Three small keys let a fitter choose a timer's range from outside. Each moves one slider of a switch that is at mains voltage, so the keys must insulate.

Take the slider's centre in its upper position and the switch's front face as datum.

- Slider: 1 x 1, standing 0.8 out of the switch; travel 1 downwards; neighbours at 2.54 pitch.
- Front wall: from 1.2 to 3.0 in front of the switch.
- Window, shared by the three keys: 7.82 wide, from 2.85 to 5.15 below the datum. Its front 1.0 continues down to 6.15.
- Behind the wall, 1.6 is free above the slider's centre.
- The window must stay covered in both positions, and a key must not fall out.
- It is worked with a small screwdriver and should not catch on sleeves.
- Volume: 300,000 keys a year.

The window lies 4 below the slider, so the key is cranked: an arm behind the wall, a short stem through the window and a head in front. PA6 V0 insulates and gives a little when pressed on the slider. The shape moulds between two plates.

A 0.92 square hole grips the 1 mm slider with 0.04 interference a side. The arm is 1 thick and fits the 1.2 space behind the wall. It reaches above the window, so the wall keeps the key in.

The head is 1.9 high and the stem 0.9. That difference equals the 1 mm travel: the stem stays inside the window while the head slides over the lower ledge. With the key up, the head covers the window to within 0.2 at top and bottom; with it down, the arm covers what the head has left.

At 2.35 wide, neighbouring keys stay 0.19 apart. The head stands only 0.2 proud and has a 0.6 x 0.5 groove for the screwdriver.

The part in build123d (millimetres):

```python
"""Range key. Pressed on a slider and captive behind the front wall; head or arm closes the window in each position."""

from build123d import *

LENGTH = 57
PLAY = 0.1
CRUSH = 0.04  # interference a side, in the press fit on the slider
STEP = 0.5
SWITCH_Z = 6.6
SWITCH_H = 2.5
SLIDER_W = 1
SLIDER_TRAVEL = 1
KEY_Z, KEY_W, KEY_H, KEY_T, KEY_RECESS = 3.1, 2.35, 1.9, 1, 1
SLIDER_Z = SWITCH_Z + SLIDER_TRAVEL / 2
BOARD_T = 1
FRONT_X = 51
SWITCH_X = FRONT_X + BOARD_T + SWITCH_H
UP = (Align.CENTER, Align.CENTER, Align.MIN)
DOWN = (Align.CENTER, Align.CENTER, Align.MAX)

head, top = KEY_Z - SLIDER_Z, LENGTH + STEP - SWITCH_X
stem = head - KEY_H / 2 + SLIDER_TRAVEL
on_end = (Align.CENTER, Align.MIN, Align.MIN)
with BuildPart() as key:
    with Locations((0, stem, PLAY)):
        Box(KEY_W, SLIDER_W / 2 + 0.8 - stem, KEY_T, align=on_end)
        Box(KEY_W, KEY_H - SLIDER_TRAVEL, top - KEY_RECESS, align=on_end)
    with Locations((0, head, top - KEY_RECESS + PLAY)):
        Box(KEY_W, KEY_H, KEY_RECESS + PLAY, align=UP)
    chamfer(key.edges().group_by(Axis.Z)[-1], 0.2)
    with Locations((0, head, top + 2 * PLAY)):  # groove for a screwdriver
        Box(KEY_W, 0.6, 0.5, align=DOWN, mode=Mode.SUBTRACT)
    Box(SLIDER_W - 2 * CRUSH, SLIDER_W - 2 * CRUSH, top, align=UP, mode=Mode.SUBTRACT)

result = key.part
```
